A small service hatch on the robot is held by two magnets and pulled off by hand with about 25 N. Each magnet needs something to stick to, standing on the switch panel behind the hatch.

Datum is the panel's outer face. The panel is 3 mm steel with a 4.5 mm hole for each of these parts, reached from behind with an M4 x 8 screw. The magnet, 10 mm across and 2 thick, sits in the hatch with its face 23 from the datum. The hatch has a moulded socket round it, 8 deep, which will be bored to suit your part; there is room for 14 mm. The socket also locates the hatch sideways. Indoor air, occasional cleaning. 3,000 a year.

The part has to attract a magnet, which rules out aluminium and most stainless steels. Free-cutting steel bar does, and it turns and taps quickly; zinc plating keeps it from rusting.

A plain cylinder is enough. At 12 mm it covers the whole 10 mm magnet with 1 to spare all round, and leaves the socket wall some of its room. The length is the full 23, so that the magnet touches steel instead of pulling across a gap. The outer face is skimmed flat after parting off for the same reason.

The other end has an M4 thread 10 deep. The screw passes 3 mm of panel and grips 5, so it can't bottom before it clamps. A 0.5 chamfer there keeps a burr from tilting the post on the panel.

The outer edge has a 0.5 chamfer too, since the socket slides over it and fingers pass it on their way to the switches: a sharp edge would scrape the one and could cut the other. That leaves a flat of 11 mm, still 0.5 more than the magnet all round.

CAD program (FreeCAD, mm):

```python
"""Magnet post. The panel's outer face is z = 0, and the post runs down from it to the magnet at z = -23."""

import FreeCAD as App
import Part
from FreeCAD import Vector

BREAK = 0.5
PITCH = {2: 0.4, 3: 0.5, 4: 0.7, 5: 0.8, 6: 1, 8: 1.25}
MAGNET_AT = (45, 198, 420)
MAGNET_POST_D = 12
MAGNET_THREAD = 10
PANEL_Y = 175
DOWN = Vector(0, 0, -1)


def blind_thread(d, depth):
    """A tapped hole down from z = 0, drilled three pitches deeper."""
    thread = Part.makeCylinder(d / 2, depth, Vector(0, 0, 0), DOWN)
    drill = Part.makeCylinder((d - PITCH[d]) / 2, depth + 3 * PITCH[d], Vector(0, 0, 0), DOWN)
    return thread.fuse(drill).removeSplitter()


MAGNET_POST_L = MAGNET_AT[1] - PANEL_Y

bar = Part.makeCylinder(MAGNET_POST_D / 2, MAGNET_POST_L, Vector(0, 0, 0), DOWN)
bar = bar.makeChamfer(BREAK, [e for e in bar.Edges if isinstance(e.Curve, Part.Circle)])  # at the panel and at the magnet
bar = bar.cut(blind_thread(4, MAGNET_THREAD))

result = bar
Part.show(result)
```
